- Hoses and cables run level round a furnace shell, Ø1450. This part gives their cable ties, up to 9 mm wide, something to hold.
- One design must serve four places. Heights are from the floor, azimuths from the furnace's x axis:
  - 1275 high: ties at 111° and 123°
  - 660 high: 102°, 114°, 120° and 126°
  - 370 high: 96° and 120°
  - 370 high: 51° and 75°
- The thickest bundle is a 15 mm hose with a 5.5 mm cable.
- Lines must not lie on the shell, which gets warm.
- Load: the lines' own weight and an occasional tug.
- 240 a year, four to a furnace.

All the tie points at one place lie within 24° of each other and on a 6° grid. One arc with six slots 6° apart therefore covers every place: its first and last slots are 30° apart.

The rail is cut flat by laser from 6 mm S235, with its inner edge at the shell's own R725. It needs no bending and is welded on edge-first, like a narrow shelf. It spans 36°, about 456 mm along the shell.

It stands 15 mm out. The lines lie against its outer edge, so they keep that distance from the shell. Each slot is 11 x 5, long enough for a 9 mm tie, and sits in the middle of the width. That leaves 5 mm of steel outside it for the tie to pull on, and 5 mm inside it for the weld.

CAD program (build123d, mm):

```python
"""Cable rail."""

import math
from build123d import *

SHELL_R = 725
BRIDGE_H = 15
BRIDGE_T = 6
BRIDGE_SLOT = (11, 5)
RAIL_SLOTS = 6
RAIL_PITCH = 6
CUT = Mode.SUBTRACT


def sin(degrees):
    return math.sin(math.radians(degrees))


def cos(degrees):
    return math.cos(math.radians(degrees))


def polar(r, azimuth, *z):
    return (r * cos(azimuth), r * sin(azimuth), *z)


def sector(inner, outer, angle, joint=0):
    """A part of a ring about +x, less half a joint at each side."""
    apex = joint / 2 / sin(angle / 2)
    far = polar(2 * outer, angle / 2)
    with BuildSketch() as outline:
        Circle(outer)
        Circle(inner, mode=CUT)
        Polygon((apex, 0), (apex + far[0], -far[1]), (apex + far[0], far[1]), align=None, mode=Mode.INTERSECT)
    return outline.sketch


with BuildPart() as rail:
    with BuildSketch():
        add(sector(SHELL_R, SHELL_R + BRIDGE_H, RAIL_SLOTS * RAIL_PITCH))
        with PolarLocations(SHELL_R + BRIDGE_H / 2, RAIL_SLOTS, (1 - RAIL_SLOTS) * RAIL_PITCH / 2, RAIL_SLOTS * RAIL_PITCH):
            SlotOverall(*BRIDGE_SLOT, rotation=90, mode=CUT)
    extrude(amount=BRIDGE_T / 2, both=True)

result = rail.part
```
